Background: the plate closes the head of a welded gantry column and carries one end of a runway beam. Dimensions are in mm from the column's axis and the plate's top.

- Below: column walls, 8 thick, about 702 (x) by 300 (y) outside. Two ribs at x ±130 run forward to y −212.
- Above: two beam soles, each 60 (x) by 200 (y) and 23 thick, at x ±290, y 0. Their tops must lie 20 above the plate.
- Also above: an upright joint plate, 720 wide and 16 thick, with its inner face at y −147. Ribs behind it reach y −211. The soles must bear square to that face.
- Up to 9 kN may rest on one sole.
- 120 a year, used indoors.

The soles need a true bearing, and welding will distort the plate. So it is laser-cut from 20 mm S235 and welded first. Two seats, 3 mm deep, are then milled in the same set-up as the joint plate's face. Each seat is 80 × 220 mm, which leaves 10 mm along each side of the sole. The seat's corners have a radius of 20 mm and the sole's are square, so the beam can be shifted 7 mm along one axis, or 4 mm along both at once.

The sole stands inside the column's end wall. Taking a strip 200 mm wide, carried by that wall alone, the bending at the seat's edge is 9,000 × 40 / 9,630 = 37 MPa in the remaining 17 mm.

The outline is 720 × 380 mm. It leaves 9 to 10 mm for welds at the ends and back, and runs forward to y −220 under the ribs. A 400 × 200 mm window between the seats saves 12.6 kg. The seats are masked when the column is painted.

CAD program (build123d, mm):

```python
"""Cap plate. The origin is the middle of its underside: the column's axis lies at y 30, the plate's top at z 20."""

from collections import namedtuple
from build123d import *

RIGHT = (1, 0, 0)
BACK = (0, 1, 0)
UP = (0, 0, 1)
SIDES = (-1, 1)
Plate = namedtuple("Plate", "l w t")
CAP, CAP_Y, CAP_WINDOW = Plate(720, 380, 20), -30, (400, 200)
CAP_SEAT, CAP_SEAT_R = Plate(80, 220, 3), 20
SOLE_X = 290
REAM_STOCK = 0.2


def at(origin, z=UP, x=None):
    """The place whose own z and x point as given."""
    return Plane(origin, x_dir=x or (RIGHT if abs(z[0]) < 0.9 else BACK), z_dir=z).location


def drill(table):
    """Cuts a table of holes into the part that is being built."""
    for holes in table.values():
        with Locations(*[at(p, tuple(-v for v in holes.along)) for p in holes.points]):
            if holes.sink:
                CounterBoreHole(holes.d / 2, holes.sink[0] / 2, holes.sink[1], holes.depth)
            else:
                Hole(holes.d / 2, holes.depth)
            if holes.blind and holes.pitch:
                Hole((holes.d - holes.pitch) / 2, holes.depth + 3 * holes.pitch)
            if holes.blind and holes.kind == "reamed":
                Hole((holes.d - REAM_STOCK) / 2, holes.depth + 0.5)


def flat_plate(size, corner=0, window=None, holes=None, window_at=(0, 0)):
    with BuildPart() as plate:
        with BuildSketch() as outline:
            Rectangle(size.l, size.w)
            if corner:
                fillet(outline.vertices(), corner)
            if window:
                with Locations(window_at):
                    RectangleRounded(*window, min(size.t, 20), mode=Mode.SUBTRACT)
        extrude(amount=size.t)
        drill(holes or {})
    return plate.part


CAP_SEATS = [(s * SOLE_X, -CAP_Y) for s in SIDES]

plate = flat_plate(CAP, CAP.t / 2, CAP_WINDOW, window_at=(0, -CAP_Y))
with BuildPart() as cap:
    add(plate)
    with BuildSketch(Plane.XY.offset(CAP.t)):
        with Locations(*CAP_SEATS):
            RectangleRounded(CAP_SEAT.l, CAP_SEAT.w, CAP_SEAT_R)
    extrude(amount=-CAP_SEAT.t, mode=Mode.SUBTRACT)

result = cap.part
```
